This is the left rear swing arm of a small six-wheel rover; it carries the middle and rear wheels and rocks 25° each way on an M4 bolt. Measured from that bolt, the middle wheel's mount is 37.5 mm ahead: two 3 mm plates, the lower one's top face 22 mm below the bolt and the upper one's underside 2 mm below. Each has two slots, 9.25 × 4.75 mm, 6.2 mm ahead of and behind the axle. The rear wheel's steering servo is 48.5 mm behind the bolt, between two 4 mm plates whose outer faces lie 8.4 and 26 mm above it. Each plate has a 9.25 × 5.25 mm slot and a 17 mm neck where it crosses the arm. A 4 mm steel stop pin stands out of the inner face, 9.5 mm from the bolt and 16° above the rearward line. The bolt carries up to 20 N and the rear wheel 9 N. Use is indoors and dry; 2,000 are needed a year.

Everything that meets this arm lies in one plane, so it can be a single flat plate, laser-cut from 9 mm MDF without tooling. The thickness fills the 9.25 mm slots with 0.25 mm of play and gives the bolt 9 mm of wood to turn on.

The foot is 28 mm long and 20 mm high, with two 4.5 mm tabs above and below for the mount's plates. From there the arm slopes up to the servo's end. Each edge there has two 4 mm deep notches with a 5 mm tab between them, so the servo's plates lie flush and can't slide.

At the bolt the arm is 13.6 mm deep. The rear wheel bends it there with 9 × 48.5 = 437 N mm. With the 4.3 mm hole taken out, that makes about 1.6 MPa, where MDF breaks at about 30.

The pin's hole is drilled after cutting, 3.9 mm wide for a press fit. It is 6.5 mm deep and blind, so the pin can't be pushed through.

The part in OpenSCAD (millimetres):

```openscad
/*
Bogie. The left one; z = 0 is its inner face.

x runs rearward from the middle wheel's axle and y up from the ground, so the bolt is at (37.5, 51.5).
In the names below, Y stands for this x and Z for this y.
*/

$fn = 96;
eps = 0.01;

PLATE = 4;
THIN = 3;
THICK = 9;
FIT = 0.25;
LEAD_IN = 0.5;  // chamfer on tabs
M4_HOLE = 4.3;
REAR_Y = 86;
TYRE_D = 43;
AXLE_Z = TYRE_D / 2;
MOTOR_H = 10;
SERVO_EAR_H = 9.6;
SERVO_SEAT = 19;
POST_L = 20;
FRAME_Z = AXLE_Z + MOTOR_H / 2;
COUPLING_Z = FRAME_Z + PLATE + POST_L;
FOOT_L = 28;
FOOT_TAB = 4.5;
FOOT_TAB_Y = 6.2;
FOOT_Z = FRAME_Z + THIN;
SERVO_Z = COUPLING_Z + PLATE + SERVO_SEAT;  // the ears' seat, under the upper clamp
LINK_BOTTOM = SERVO_Z - SERVO_EAR_H - PLATE;
LINK_TOP = SERVO_Z + PLATE;
CLAMP_W = 24;
REAR_NECK = 17;
REAR_TAB = 5;
BOGIE_PIVOT = [37.5, 51.5];
BOGIE_KNEE_Y = 15.5;
BOGIE_HEEL_Z = 35.6;
BOGIE_HEEL_R = 2;
BOGIE_NECK_Y = 73.5;
STOP_HOLE = 3.9;
STOP_DEPTH = 6.5;
DRILL_POINT = 118;
BOGIE_STOP = [9.5, 16];  // radius and angle about the pivot

function polar(centre, radius, angle) = centre + radius * [cos(angle), sin(angle)];

BOGIE_PIN = polar(BOGIE_PIVOT, BOGIE_STOP[0], BOGIE_STOP[1]);

end = REAR_Y + CLAMP_W / 2;
foot_top = FOOT_Z + POST_L;
notch = (REAR_NECK - REAR_TAB) / 2 + FIT / 2;

// The inner fillet between the foot and the underside of the arm
heel_turn = 90 - atan2(LINK_BOTTOM - BOGIE_HEEL_Z, BOGIE_NECK_Y - FOOT_L / 2);
heel_centre = [FOOT_L / 2 + BOGIE_HEEL_R, BOGIE_HEEL_Z - BOGIE_HEEL_R * tan(heel_turn / 2)];
heel_steps = 24;

// A tab on y = 0 that points to +y, with a lead-in.
module tab(width, length) {
    polygon([
        [width / 2, -1],
        [width / 2, length - LEAD_IN],
        [width / 2 - LEAD_IN, length],
        [-width / 2 + LEAD_IN, length],
        [-width / 2, length - LEAD_IN],
        [-width / 2, -1]
    ]);
}

// Blind, drilled from z = 0.
module stop_hole() {
    r = STOP_HOLE / 2;
    rotate_extrude()
        polygon([
            [0, -eps],
            [r, -eps],
            [r, STOP_DEPTH],
            [0, STOP_DEPTH + r / tan(DRILL_POINT / 2)]
        ]);
}

module body() {
    polygon(concat(
        [[-FOOT_L / 2, FOOT_Z], [FOOT_L / 2, FOOT_Z]],
        [for (i = [0 : heel_steps]) polar(heel_centre, BOGIE_HEEL_R, 180 - heel_turn * i / heel_steps)],
        [
            [BOGIE_NECK_Y, LINK_BOTTOM],
            [end, LINK_BOTTOM],
            [end, LINK_TOP],
            [BOGIE_NECK_Y, LINK_TOP],
            [BOGIE_KNEE_Y, foot_top],
            [-FOOT_L / 2, foot_top]
        ]
    ));
}

module profile() {
    difference() {
        union() {
            body();
            for (s = [-1, 1]) {
                translate([s * FOOT_TAB_Y, FOOT_Z]) rotate(180) tab(FOOT_TAB, THIN);
                translate([s * FOOT_TAB_Y, foot_top]) tab(FOOT_TAB, THIN);
            }
        }
        for (s = [-1, 1], z = [LINK_BOTTOM, LINK_TOP])
            translate([REAR_Y + s * (REAR_TAB + notch) / 2, z])
                square([notch, 2 * PLATE], center = true);
        translate(BOGIE_PIVOT) circle(d = M4_HOLE);
    }
}

difference() {
    linear_extrude(THICK) profile();
    translate(BOGIE_PIN) stop_hole();
}
```
